The main beam of a crane-hung vacuum lifter is also its vacuum tank. This part closes one end of it.

Datum: centre of the tube's end face, x across, y up, z outward.
- Tube: 80 wide, 100 high, wall 4, outer corners R8. The joint must be airtight.
- Sleeves with 1 mm of play a side are pushed on over this end, so nothing permanent may stand outside the tube's outline.
- Drain plug G1/2 at x 16, y -26; test cock G1/4 at x 4, y 28. Both have 9 mm of thread and enter along z.
- A removable M6 × 10 cap screw, head 10 mm across, enters the lower edge at x 0, z 7 and keeps the sleeves from sliding off.
- Load: full vacuum inside, 0.1 MPa.
- Damp, dusty halls. 30 a year.

Vacuum hardly loads this plate: across the 72 mm bore, 12 mm of steel sees 0.75 × 0.1 × (72/12)² = 2.7 MPa. The threads set the thickness. 12 mm takes the 9 mm stubs in full and leaves room for the M6 hole in the edge, with 2 mm of steel outside it.

I laser-cut it from S235, which welds to the tube, in the tube's own outline with R8 corners. A 3 mm bevel round the inner face makes a groove for the weld, so the bead can be dressed flush and the sleeves still pass. The edge hole starts 4 mm from the inner face, 1 mm clear of that bevel.

The edge hole is 14 mm deep and ends at y -36. The drain reaches down to y -36.5, so on the centre line the two would meet. With the drain at x 16, about 6 mm of steel stays between them.

The plate is galvanised with the beam, and its two open ports help to let zinc and air through.

CAD program (FreeCAD, mm):

```python
"""Drain plate."""

import FreeCAD as App
import Part
from FreeCAD import Vector

BEAM = (80, 100, 4, 8)
M6 = (6, 1, 5)
G14 = (13.16, 1.337, 11.8)
G12 = (20.96, 1.814, 19)
END_PLATE = 12
DRAIN_AT, TEST_AT = (16, -26), (4, 28)
WELD_BEVEL = 3  # groove for the end plates' welds, which are dressed flush so that the sleeves pass
STOP_DEPTH = 14
END_SCREW_X = (0, 20)
END_SCREW_Z = 7


def rod(d, start, end):
    way = Vector(*end) - Vector(*start)
    return Part.makeCylinder(d / 2, way.Length, Vector(*start), way)


DRAIN_PORTS = [(DRAIN_AT, G12), (TEST_AT, G14)]
ports = DRAIN_PORTS
screw_x = END_SCREW_X[0]

plate = Part.makeBox(BEAM[0], BEAM[1], END_PLATE, Vector(-BEAM[0] / 2, -BEAM[1] / 2, 0))
corners = [e for e in plate.Edges if abs(e.CenterOfMass.z - END_PLATE / 2) < 1e-3]
plate = plate.makeFillet(BEAM[3], corners)
plate = plate.makeChamfer(WELD_BEVEL, [e for e in plate.Edges if abs(e.CenterOfMass.z) < 1e-3])
for at, size in ports:
    plate = plate.cut(rod(size[0], (*at, 0), (*at, END_PLATE)))
plate = plate.cut(
    rod(M6[0], (screw_x, -BEAM[1] / 2, END_SCREW_Z), (screw_x, STOP_DEPTH - BEAM[1] / 2, END_SCREW_Z))
)

result = plate
Part.show(result)
```
